A hydraulic cylinder moves a truck's forks sideways by ±50 mm. This pin links the cylinder's clevis to a block on the fork plate, and also gives a position sensor something to pull on.

From the cylinder's axis, along the upright pin:

- Clevis: 53 high, with a 29 gap in its middle; bore 16.
- Block in the gap: 25 thick, bore 16.
- The sensor's 1 mm wire runs horizontally, along the cylinder, 56 below its axis. It pulls with a few newtons.
- The pin can only be put in from below, and must not drop out or work upward.
- Force: 13.2 kN rated; at the relief valve 16 kN pulling and 21.4 kN pushing.
- It must come out for service with common hand tools. 300 a year.

Bending decides the material. With 21.4 kN on the block and half on each clevis ear, the moment is 10.7 kN × (6 + 2 + 6.25) mm = 152 N·m. In a 16 mm pin that is about 380 MPa, more than structural steel S355 can take. Bar of 42CrMo4, sold hardened and tempered, carries it without any treatment after turning. Shear is only 53 MPa.

The shank is turned 0.06 under the bores, so it slides in from below. A 22 mm collar, 5 thick, stops under the clevis, and a circlip groove just above the clevis holds the pin from the top.

Below the collar the pin continues as a 10 mm tail. A 3 mm cross hole through it, 56 below the axis, takes the sensor's wire at the right height and saves a separate bracket. Both ends are chamfered.

The model, in build123d:

```python
"""Shift pin. Goes up through the clevis; the sensor's wire is hooked in its tail."""

from build123d import *

PLAY = 0.5
SHIFT_RAM_Z = 355
SHIFT_PIN_D = 16
CLEVIS_H = 53
SHIFT_WIRE_Z, SHIFT_WIRE_HOLE = 299, 3  # the sensor's wire runs level under the cylinder
ADD, CUT = Mode.ADD, Mode.SUBTRACT
CIRCLIP = {16: (15.2, 1), 25: (23.9, 1.2), 30: (28.6, 1.5), 35: (33, 1.5), 45: (42.5, 1.75)}  # DIN 471: groove, thickness


def point(axis, along, spot):
    """The point at `along` on the axis "x", "y" or "z"; spot gives its other two coordinates."""
    p = list(spot)
    p.insert("xyz".index(axis), along)
    return Vector(*p)


def boss(axis, d, start, end, *spots, mode=ADD):
    turn = {"x": (0, 90, 0), "y": (90, 0, 0), "z": (0, 0, 0)}[axis]
    with Locations(*[point(axis, (start + end) / 2, spot) for spot in spots or [(0, 0)]]):
        Cylinder(d / 2, abs(end - start), rotation=turn, mode=mode)


def bore(axis, d, start, end, *spots):
    boss(axis, d, start, end, *spots, mode=CUT)


def shape(*corners):
    """A closed outline through corners (u, v), or (u, v, radius) where it is rounded."""
    with BuildSketch() as sketch:
        Polygon(*[c[:2] for c in corners], align=None)
        for radius in {c[2] for c in corners if len(c) > 2}:
            spots = [Vector(c[:2]) for c in corners if c[2:] == (radius,)]
            fillet([v for v in sketch.vertices() if any((Vector(v) - p).length < 1e-4 for p in spots)], radius)
    face = sketch.sketch.face()
    return face if face.normal_at().Z > 0 else -face


def turned(*profile, mode=ADD):
    """Revolves a profile of (radius, z) about z."""
    return revolve(Plane.XZ * shape(*profile), Axis.Z, mode=mode)


def groove(d, z, ring=None):
    """A groove in a shaft along z, to DIN 471 unless another ring is given; its lower flank lies at z."""
    root, t = ring or CIRCLIP[d]
    turned((root / 2, z), (d / 2 + 1, z), (d / 2 + 1, z + t + 0.1), (root / 2, z + t + 0.1), mode=CUT)


PIN_PLAY = 0.03

r, end, wire = SHIFT_PIN_D / 2 - PIN_PLAY, CLEVIS_H / 2, SHIFT_WIRE_Z - SHIFT_RAM_Z
with BuildPart() as pin:
    turned((0, wire - 5), (4, wire - 5), (5, wire - 4), (5, -end - 5), (11, -end - 5), (11, -end), (r, -end), (r, end + 4), (r - 1, end + 5), (0, end + 5))
    groove(SHIFT_PIN_D, end + PLAY)
    bore("x", SHIFT_WIRE_HOLE, -5, 5, (0, wire))

result = pin.part
```
